Design the seat plate on which a worm gear reducer stands. The reducer's foot is 250 x 184 mm and is held by four M12 studs that come up through the plate, at 100 mm and 76 mm from its centre in length and width; each pulls with up to 40 kN. To set the gears' backlash, the reducer and its seat must shift at least 1 mm each way on the studs. Below, 8 mm walls stand flush with the foot's outline and are cut to suit the plate's thickness. One goes into each machine, 40 a year.

The plate carries the clamping force from the reducer's foot into the walls, so it has the foot's own outline, 250 x 184 mm. The studs stand only 8 mm inside the long walls' inner faces, which keeps the bending short. S235, 15 mm thick, spreads the load over that distance.

The four holes are 15 mm for 12 mm studs, so the seat can shift 1.5 mm each way. That leaves 8.5 mm of metal to the long edges.

The outline is laser-cut. The holes are drilled in a jig because they lie so near the edge. The plate is then welded to its walls and painted with them.

CAD program (CadQuery, mm):

```python
"""Pedestal top."""

import cadquery as cq

REDUCER_SCREWS = (200, 152)
PEDESTAL_L = 250
PEDESTAL_W = 184
PEDESTAL_T = 15
REDUCER_HOLE = 15

result = (
    cq.Workplane("XY")
    .box(PEDESTAL_L, PEDESTAL_W, PEDESTAL_T, centered=(True, True, False))
    .faces(">Z")
    .workplane()
    .rarray(*REDUCER_SCREWS, 2, 2)
    .hole(REDUCER_HOLE)
)
```
